Guard a head lamp on the nose of a mower that pushes through brambles at 4 km/h. The machine has two lamps, so 800 guards a year.

The lamp stands on a flat steel front. It is 126 mm wide, 72 mm high and 17 mm deep, and its light comes from rows of LEDs along the top and bottom edges and in two groups, 42 mm either side of the middle. From the lamp's centre, M6 nuts sit in the front at 75 mm to each side and 21 mm up and down. The guard must stop twigs from scraping or levering at the lens and let most of the light out. It should also come off when the lens needs a proper clean.

A strap over the lamp holds off twigs that lie across its bars, and leaves the top and bottom open for light and for wiping. I cut it from 1.5 mm DC01 and fold it four times into a hat shape. It stands 1 mm clear of the lamp's sides and 3.5 mm clear of the lens, which leaves room for a clear sheet behind the face.

The face is 48 mm high, against 72 for the lamp, so the outer LED rows shine past it. Large windows open it over the two side groups. What remains is bars about 5 mm wide, which run from the ends to a slotted plate in the middle, where there are no LEDs.

The feet are 60 mm high and take four M6 screws in 6.6 mm holes. Small holes in the legs let water and chaff out.

Bars this thin are a compromise with light. A firm push will rest the sheet on the lens, so the cage guards against twigs and not against a post.

Bars alone don't keep all twigs off the lens. Their ends pass through the windows, which are 37 mm wide and up to 38 mm high, and at least 12 mm of lens would lie bare above and below the face. So the legs are 3 mm deeper than the lamp alone needs, and take a clear polycarbonate sheet of 126 x 72 x 2 mm. It is stuck behind the face with 1 mm foam tape, in strips 6 mm wide at both ends of the face and of the middle plate. The sheet covers the whole front of the lens, 0.5 mm clear of it, takes the scratches and comes off with the cage. It costs about a tenth of the light, and dust that gets behind it stays there until the cage is taken off.

The part in build123d (millimetres):

```python
"""Lamp cage."""

import math
from build123d import *

COVER = 1.5
CLEAR = {3: 3.4, 4: 4.5, 5: 5.5, 6: 6.6, 8: 9, 10: 11}
LAMP_W = 126
LAMP_T = 17
SHEET_T, TAPE_T = 2, 1  # clear polycarbonate sheet, 126 x 72, and the foam tape that holds it behind the face
CAGE_SCREWS, CAGE_FOOT, CAGE_H, CAGE_FOOT_H = (150, 42), 85, 48, 60


def outline(*points):
    """A face from corners (x, y) or (x, y, radius)."""
    corners = []
    for k, point in enumerate(points):
        here = Vector(*point[:2])
        back, on = ((Vector(*points[i % len(points)][:2]) - here).normalized() for i in (k - 1, k + 1))
        radius = point[2] if len(point) > 2 else 0
        half = math.radians(back.get_angle(on)) / 2
        cut = radius / math.tan(half)
        crown = here + (back + on).normalized() * (radius / math.sin(half) - radius) if radius else None
        corners.append((here + back * cut, crown, here + on * cut))
    edges = []
    for (start, crown, end), after in zip(corners, corners[1:] + corners[:1]):
        if crown:
            edges.append(Edge.make_three_point_arc(start, crown, end))
        if (after[0] - end).length > 1e-6:
            edges.append(Edge.make_line(end, after[0]))
    face = Face(Wire(edges))
    return face if face.normal_at().Z > 0 else -face


def folded(thickness, *points):
    """The section of a bent sheet that lies to the right of a line of corners (x, y, inside radius)."""
    ways = [(Vector(*b[:2]) - Vector(*a[:2])).normalized() for a, b in zip(points, points[1:])]
    near, far = [], []
    for point, a, b in zip(points, ways[:1] + ways, ways + ways[-1:]):
        shift = Vector(a.Y + b.Y, -a.X - b.X) * (thickness / (1 + a.dot(b)))
        radii = (0, 0) if len(point) < 3 else (point[2], point[2] + thickness)[::1 if a.cross(b).Z > 0 else -1]
        near.append((*point[:2], radii[0]))
        far.append((point[0] + shift.X, point[1] + shift.Y, radii[1]))
    return outline(*near, *far[::-1])


leg, front = LAMP_W / 2 + 1 + COVER, LAMP_T + 0.5 + SHEET_T + TAPE_T + COVER
with BuildPart() as cage:
    with BuildSketch(Plane.XZ):
        add(folded(COVER, (-CAGE_FOOT, COVER), (-leg, COVER, COVER), (-leg, front, COVER), (leg, front, COVER), (leg, COVER, COVER), (CAGE_FOOT, COVER)))
    extrude(amount=CAGE_FOOT_H / 2, both=True)
    with BuildSketch():
        rail, foot = CAGE_H / 2, CAGE_FOOT_H / 2
        add(outline((0, 0), (CAGE_FOOT, 0), (CAGE_FOOT, foot, 6), (leg + 3, foot, 2), (leg + 3, rail), (44, rail, 4), (15, 10, 4), (0, 10)))
        add(outline((19, 0), (56, 0), (56, rail - 5, 2), (45, rail - 5, 2), (19, 6, 2)), mode=Mode.SUBTRACT)
        mirror(about=Plane.XZ)
        mirror(about=Plane.YZ)
        with GridLocations(0, 5, 1, 3):
            SlotOverall(24, 2.4, mode=Mode.SUBTRACT)
        with GridLocations(*CAGE_SCREWS, 2, 2):
            Circle(CLEAR[6] / 2, mode=Mode.SUBTRACT)
    extrude(amount=front, mode=Mode.INTERSECT)
    with BuildSketch(Plane.YZ):
        with Locations((0, front / 2)), GridLocations(6.5, 0, 6, 1):
            Circle(1.75)
    extrude(amount=leg, both=True, mode=Mode.SUBTRACT)

result = cage.part
```
